A salvage vehicle's electronics sit in air at surface pressure inside this tube, with 5.0 MPa of sea water outside. The two end caps have 20 mm spigots with O-rings for a 152 mm bore, and six M5 screws on a 162 mm circle; their faces are 450 mm apart. Inside, two metal rails, 330 mm long, are wedged on a 150 mm cylinder and must give off 430 W through the wall. Outside, two cradles, cut to suit the tube, each have a 6 mm peg that stops it from sliding, 75 and 375 mm from one end. Twelve a year.

Pressure and heat both point to aluminium: 6061-T6 is strong enough at a modest wall and leads the heat out well. For twelve a year it is turned from thick tube and hard anodised against the sea.

The outside is 172 mm. At the peg grooves, 6.4 mm wide and 2 mm deep, the wall is thinnest with 9 mm. The hoop stress at the bore there is 2 × 5.03 × 84² / (84² − 75²) = 50 MPa.

The ends are bored 152 mm for the caps, and the waist between them 150 mm. So the rails slide in past the sealing lands without scratching them. The waist is honed right through in one pass, because a step would hold the rails off the wall and block the heat. At the ends the 10 mm wall leaves 2.5 mm on each side of the M5 threads.

The model, in OpenSCAD:

```openscad
// Can tube. The waist is honed right through, so that the heat rails lie on one cylinder.

$fn = 96;

PITCH = 0.8;  // M5
LEAD_IN = 0.5;
GROOVE_W = 6.4;
GROOVE_DEPTH = 2;
CAN_X = 575;
CAN_L = 450;
CAN_D = 172;
CAN_BORE = 152;
CAN_WAIST = 150;
CAP_SPIGOT = 20;
CAP_PCD = 162;
CAN_SADDLE_X = [200, 500];

honing = 0;

r = CAN_D / 2;
bore = CAN_BORE / 2;

// Corners of the groove for a cradle's peg, with z rising.
function peg_groove(radius, z) =
    let (floor_r = radius - GROOVE_DEPTH, half = GROOVE_W / 2)
    [[radius, z - half], [floor_r, z - half], [floor_r, z + half], [radius, z + half]];

grooves = [for (x = CAN_SADDLE_X) each peg_groove(r, x - CAN_X + CAN_L)];

// One end of the bore, from its mouth to the waist.
function end(z, way) = [
    [bore + 0.8, z],
    [bore, z + way * 1.5],
    [bore, z + way * (CAP_SPIGOT + 1)],
    [CAN_WAIST / 2 - honing, z + way * (CAP_SPIGOT + 5)]
];

function reversed(points) = [for (i = [len(points) - 1 : -1 : 0]) points[i]];

// A tapped hole going up from z = 0; depth is that of the drill's point.
module tapped(size, length, pitch) {
    drill_r = (size - pitch) / 2;
    depth = length + 2 * pitch + 0.3 * size;
    rotate_extrude()
        polygon([
            [0, -1],
            [size / 2, -1],
            [size / 2, length],
            [drill_r, length],
            [drill_r, depth - 0.6 * drill_r],
            [0, depth]
        ]);
}

module cap_taps() {
    for (k = [0 : 5])
        rotate([0, 0, 360 * k / 6])
            translate([CAP_PCD / 2, 0, 0])
                tapped(5, 12, PITCH);
}

difference() {
    // The section of the tube, as [radius, z].
    rotate_extrude($fn = 360)
        polygon(concat(
            [[r - LEAD_IN, 0], [r, LEAD_IN]],
            grooves,
            [[r, CAN_L - LEAD_IN], [r - LEAD_IN, CAN_L]],
            end(CAN_L, -1),
            reversed(end(0, 1))
        ));

    cap_taps();
    translate([0, 0, CAN_L])
        rotate([180, 0, 0])
            cap_taps();
}
```
